Behind the mast of a small lifting cart, a beam ties the two rear legs together and holds down the mast's foot.

Requirements, measured from the middle of the gap between the legs:
- The legs' inner faces are 197 mm to each side. The legs are steel tubes, and the beam's top is level with theirs.
- Two 5 mm steel plates from the mast's foot hook under the beam, 39.5 mm to each side. With the lift stalled, each pulls upward with 1,500 N.
- A battery pan of 1.5 mm sheet is held against the rear face by an M5 screw 120 mm to each side, 15 mm below the legs' top. It is taken off for service, from the rear only.
- Battery leads run 39 mm below the legs' top.
- Yearly number: 200. Indoor use.

A closed tube suits this job: it bends both ways, welds squarely between the legs and costs one saw cut at each end. I use S235 tube, 50 x 30 x 2 mm, lying flat and 394 mm long. Its 30 mm height leaves 9 mm above the battery leads.

Taken as simply supported, the beam sees 1,500 N x 157.5 mm = 236 N m. With a section modulus of about 2,870 mm³ that gives 82 MPa, about a third of the yield stress. The welded ends will lower it.

The pan's screws need threads in a 2 mm wall that can't be reached from inside. Two 7 mm holes in the rear face, 120 mm from the middle, take M5 blind rivet nuts. They are countersunk to 8 mm, so that the nuts' reduced heads sit flush and the pan lies flat.

CAD program (FreeCAD, mm):

```python
"""Cross member. Origin: the middle of one end, 197 from the middle of the gap between the legs. y runs along the beam, z up, and the rear face looks toward -x."""

import FreeCAD as App
import Part
from FreeCAD import Vector

RIVET_NUT_HOLE = 7
RIVET_NUT_SINK = 8
TRACK = 444
LEG_W, TUBE_H, TUBE_WALL, TUBE_R = 50, 30, 2, 4
LEG_X = TRACK / 2
INSIDE = LEG_X - LEG_W / 2  # the legs' inner faces
PAN_SCREW_X = 120

SIDES = (-1, 1)


def rounded_bar(width, height, radius, length):
    """Solid bar along y, its long edges rounded."""
    bar = Part.makeBox(width, length, height, Vector(-width / 2, 0, -height / 2))
    long_edges = [e for e in bar.Edges if e.BoundBox.YLength > length / 2]
    return bar.makeFillet(radius, long_edges)


def frame_tube(length):
    """Tube 50 x 30 along y."""
    outer = rounded_bar(LEG_W, TUBE_H, TUBE_R, length)
    inner = rounded_bar(LEG_W - 2 * TUBE_WALL, TUBE_H - 2 * TUBE_WALL, TUBE_R - TUBE_WALL, length)
    return outer.cut(inner)


member = frame_tube(2 * INSIDE)
for side in SIDES:
    point = Vector(-LEG_W / 2, INSIDE + side * PAN_SCREW_X, 0)
    hole = Part.makeCylinder(RIVET_NUT_HOLE / 2, 2 * TUBE_WALL, point, Vector(1, 0, 0))
    # 90 degree countersink: as deep as its radius
    sink = Part.makeCone(RIVET_NUT_SINK / 2, 0, RIVET_NUT_SINK / 2, point, Vector(1, 0, 0))
    member = member.cut(hole).cut(sink)

result = member
Part.show(result)
```
